The last piece of a robot arm: grippers bolt to it, and a force sensor inside carries it. Datum: centre of the tool face, heights towards the arm, x towards the gripper's socket; mm.

- Tool face to ISO 9409-1-80-6-M8, with the pin hole on x.
- The sensor's hub, 30.9 across, seats at height 20. Four M5 screws on a 21 circle, at 60°, 120°, 240° and 300°, reach 6 below it. Two 6 mm pins on the same circle, on x, go 7 below it.
- The sensor's body is 66 across from height 27, then has a collar 92.2 across from 50 to 58 with an O-ring. Only the hub may carry load.
- A fixed band starts at height 58.
- Panel socket, M8 x 1, thread 7 long, with leads to the inside.
- Load: 64 N m often, 107 at peaks.
- 2,000 a year; hose water.

All load must go through the hub, so this is a cup that surrounds the sensor without touching it. Apart from the holes and one flat it is round, so I turn it from 6061-T6 bar and drill it.

The outside is 100 mm. The mouth is bored to 93, which leaves 0.4 mm round the collar for the O-ring to bridge, and the step below stays 0.5 clear. The rim stops at 57.8, short of the band.

The hub sits in a 31 mm recess. Between it and the tool's centring recess, 7 deep, 13 mm of metal remains, enough for blind M5 holes. At 107 N m the hub tips about its edge, and the two far screws take about 2 kN each.

A flat at x = 45.5 gives the socket a square seat, 25.5 above the face. The wall behind it is 6.5 mm, which suits the 7 mm thread. A blind M4 hole lies beside it.

The model, in CadQuery:

```python
"""Tool flange. The origin is on the axis, 65 above the tool face, so z is the height less 65."""

from math import dist

import cadquery as cq

TOOL_REACH = 154.3  # from the crossing of the last two joints' axes to the tool face
OUT = 89.3  # crossing of the axes to the output clamp
BAND = 14  # width of the black band
PITCH = {4: 0.7, 5: 0.8, 8: 1.25}
TOOL_D, TOOL_PCD, TOOL_SCREWS, TOOL_THREAD = 100, 80, 6, (8, 12)
TOOL_RECESS, TOOL_PIN = (50, 7), (8, 9)
TOOL_FLOOR, TOOL_BORE, TOOL_MOUTH = 21, 78, 93
FLAT_X, FLAT_W, SOCKET_Z = 45.5, 18, 25.5  # flat for the M8 socket, from the face
FLAT_HOLE_AT, FLAT_THREAD = (-3, 12), (4, 4)  # blind tapped hole beside the socket
HUB_D = 31
HUB_PCD = 21
HUB_PIN = 6
HUB_SCREW, HUB_THREAD, HUB_SCREW_ANGLES = 5, 8.5, (60, 120, 240, 300)
COLLAR_W = 8
TOOL_FACE = OUT - TOOL_REACH


def corners(profile):
    """A closed profile of (r, z); a third number chamfers that corner."""
    out = []
    for k, p in enumerate(profile):
        if len(p) == 3:
            for q in (profile[k - 1], profile[(k + 1) % len(profile)]):
                share = p[2] / dist(p[:2], q[:2])
                out.append((p[0] + (q[0] - p[0]) * share, p[1] + (q[1] - p[1]) * share))
        else:
            out.append(p)
    return out


def revolved(profile):
    """The solid of such a profile, revolved about z."""
    return cq.Workplane("XZ").polyline(corners(profile)).close().revolve(360, (0, 0), (0, 1))


def tapped(points, m, depth):
    """Blind tapped holes below the points of a workplane, drilled three pitches deeper."""
    core, floor = (m - PITCH[m]) / 2, -depth - 3 * PITCH[m]
    hole = revolved([(0, 0), (m / 2, 0), (m / 2, -depth), (core, -depth), (core, floor), (0, floor - 0.36 * core)]).val()
    return points.eachpoint(lambda loc: hole.moved(loc), True)


def tool_flange_profile():
    edge, floor, recess = -BAND / 2 - 0.2, TOOL_FACE + TOOL_FLOOR, TOOL_FACE + TOOL_RECESS[1]
    step = edge - COLLAR_W - 0.3  # clear of the collar, so that all load goes through the hub
    return [
        (0, recess),
        (TOOL_RECESS[0] / 2, recess),
        (TOOL_RECESS[0] / 2, TOOL_FACE, 0.8),
        (TOOL_D / 2, TOOL_FACE, 1.5),
        (TOOL_D / 2, edge, 0.5),
        (TOOL_MOUTH / 2, edge, 0.8),
        (TOOL_MOUTH / 2, step),
        (TOOL_BORE / 2, step, 0.5),
        (TOOL_BORE / 2, floor),
        (HUB_D / 2, floor, 0.3),
        (HUB_D / 2, floor - 1),
        (0, floor - 1),
    ]


TOOL_SIDE = cq.Plane(origin=(0, 0, TOOL_FACE), xDir=(1, 0, 0), normal=(0, 0, -1))
HUB_SEAT = cq.Plane(origin=(0, 0, TOOL_FACE + TOOL_FLOOR - 1), xDir=(1, 0, 0), normal=(0, 0, 1))
TOOL_SOCKET = cq.Plane(origin=(FLAT_X, 0, TOOL_FACE + SOCKET_Z), xDir=(0, 0, -1), normal=(1, 0, 0))

flange = revolved(tool_flange_profile())

# ISO 9409-1-80-6-M8
tool_screws = cq.Workplane(TOOL_SIDE).polarArray(TOOL_PCD / 2, 180 / TOOL_SCREWS, 360, TOOL_SCREWS)
flange = flange.cut(tapped(tool_screws, *TOOL_THREAD))
flange = flange.cut(cq.Workplane(TOOL_SIDE).moveTo(TOOL_PCD / 2, 0).circle(TOOL_PIN[0] / 2).extrude(-TOOL_PIN[1]))

for angle in HUB_SCREW_ANGLES:
    hub_screw = cq.Workplane(HUB_SEAT).polarArray(HUB_PCD / 2, angle, 360, 1)
    flange = flange.cut(tapped(hub_screw, HUB_SCREW, HUB_THREAD))
hub_pins = cq.Workplane(HUB_SEAT).pushPoints([(HUB_PCD / 2, 0), (-HUB_PCD / 2, 0)])
flange = flange.cut(hub_pins.circle(HUB_PIN / 2).extrude(-HUB_PIN - 1.5))

flange = flange.cut(cq.Workplane(TOOL_SOCKET).box(FLAT_W, TOOL_D, 10, centered=(True, True, False)))
flange = flange.cut(cq.Workplane(TOOL_SOCKET).circle(4).extrude(10, both=True))  # M8 x 1
flange = flange.cut(tapped(cq.Workplane(TOOL_SOCKET).pushPoints([FLAT_HOLE_AT]), *FLAT_THREAD))

result = flange
```
